- Passes the drive for a welding torch's spin from a cross shaft to a small gear shaft inside a robot's wrist.
- Datum: face of the tail bearing on the gear shaft, lengths toward the head bearing.
- Mating gear: 46 teeth, module 1, 20°, straight, from 1 to 7 mm; centres 35 mm apart.
- Shaft: ground to 8.02 mm. A nut clamps the tail bearing's inner ring, this part and the head bearing's inner ring against a shoulder, with 8 mm between the two bearings.
- Inner rings at the faces that touch this part: about 15 mm across at the tail, 18 mm at the head. The outer rings must stay free.
- Pocket in the housing: 29 mm across, 8 mm deep.
- 0.77 N m at peak, up to 4,700 rpm, both ways, in grease for life.
- 1,500 a year.

Centres of 35 mm at module 1 mean 70 teeth in all, so this gear has 24. It is 26 mm over the tips, 1.5 mm clear of the pocket. The teeth run from 1 to 7 mm, level with the mating gear.

The part is also the spacer between the bearings, so it is 8 mm long over two collars, 10.8 mm across at the tail and 13 mm at the head. Both touch only the inner rings.

Strength is easy: 0.77 / 0.012 = 64 N on a tooth 6 mm wide gives about 64 / (6 × 1 × 0.34) = 31 MPa at the root. Wear at 4,700 rpm matters more, since the wrist is never opened for grease. I turn the blank from 16MnCr5, hob the teeth and case-harden them. Hardening can move the bore by a hundredth or two, as much as its whole grip, so the bore and the two collar faces are left with stock and ground to size afterwards, the faces square to the bore.

The bore is 8 mm, so it presses onto the shaft with 0.02 mm of grip. That and the clamped collars carry the torque without a key, which would weaken so small a gear.

The part in build123d (millimetres):

```python
"""Transfer pinion."""

import math
from build123d import *

LEAD = 0.5  # lead-in chamfer of seats and spigots


def polar(r, angle, centre=(0, 0)):
    return centre[0] + r * math.cos(math.radians(angle)), centre[1] + r * math.sin(math.radians(angle))


def outline(corners):
    """A closed wire of lines and arcs through corners (u, v) or (u, v, radius)."""
    turns = []
    for k, (u, v, *radius) in enumerate(corners):
        here = Vector(u, v)
        back, on = [(Vector(*corners[i % len(corners)][:2]) - here).normalized() for i in (k - 1, k + 1)]
        r, half = sum(radius), math.acos(max(-1, back.dot(on))) / 2
        middle = here + (back + on).normalized() * (r / math.sin(half) - r) if r else None
        turns.append((here + back * (r / math.tan(half)), middle, here + on * (r / math.tan(half))))
    edges = []
    for (start, middle, end), following in zip(turns, turns[1:] + turns[:1]):
        if middle is not None:
            edges.append(Edge.make_three_point_arc(start, middle, end))
        if (following[0] - end).length > 1e-6:
            edges.append(Edge.make_line(end, following[0]))
    return Wire(edges)


def turn(profile, plane=Plane.XY, mode=Mode.ADD):
    """Revolves a profile of (radius, height) or (radius, height, fillet) about a plane's normal."""
    revolve(plane * (Plane.XZ * Face(outline(profile))), Axis(plane.origin, plane.z_dir), mode=mode)


def bevel(profile, size=LEAD):
    """A counter-clockwise turned profile with a lead-in on each square outside corner."""
    out = []
    for k, corner in enumerate(profile):
        here = Vector(corner)
        come, go = here - Vector(profile[k - 1]), Vector(profile[(k + 1) % len(profile)]) - here
        if here.X and come.cross(go).Z > 0 and abs(come.dot(go)) < 1e-6 and min(come.length, go.length) > 2.5 * size:
            out += [tuple(here - come.normalized() * size)[:2], tuple(here + go.normalized() * size)[:2]]
        else:
            out.append(corner)
    return out


BACKLASH = 0.08


def cut_teeth(module, teeth, z0, z1):
    """Involute teeth of 20 degrees, with a tooth on the x axis."""
    pitch, pressure = module * teeth / 2, math.radians(20)
    base, root, tip = pitch * math.cos(pressure), pitch - 1.25 * module, pitch + module + 0.1
    start = max(base, root)

    def flank(r, side):
        roll = math.acos(min(1, base / r))
        tooth = (math.pi * module / 2 - BACKLASH) / (2 * pitch) + math.tan(pressure) - pressure - math.tan(roll) + roll
        return polar(r, side * (180 / teeth - math.degrees(tooth)))

    edges = [Edge.make_three_point_arc(*[flank(r, side) for r in (start, pitch, tip)]) for side in (1, -1)]
    edges += [Edge.make_line(flank(root, side), flank(start, side)) for side in (1, -1) if start > root]
    edges += [Edge.make_line(flank(root, 1), flank(root, -1)), Edge.make_three_point_arc(flank(tip, 1), (tip + 0.3, 0), flank(tip, -1))]
    with PolarLocations(0, teeth, 180 / teeth):
        add(Solid.extrude(Pos(0, 0, z0) * Face(Wire(edges)), (0, 0, z1 - z0)), mode=Mode.SUBTRACT)


TRANSFER_MODULE = 1
TRANSFER_TEETH = (46, 24)
GEAR_ROOM = 8
TRANSFER_TIP = TRANSFER_MODULE * (TRANSFER_TEETH[1] + 2) / 2
TRANSFER_PINION = bevel([(4, 0), (5.4, 0), (5.4, 1), (TRANSFER_TIP, 1), (TRANSFER_TIP, 7), (6.5, 7), (6.5, GEAR_ROOM), (4, GEAR_ROOM)], 0.3)

with BuildPart() as gear:
    turn(TRANSFER_PINION)
    cut_teeth(TRANSFER_MODULE, TRANSFER_TEETH[1], 1, 7)

result = gear.part
```
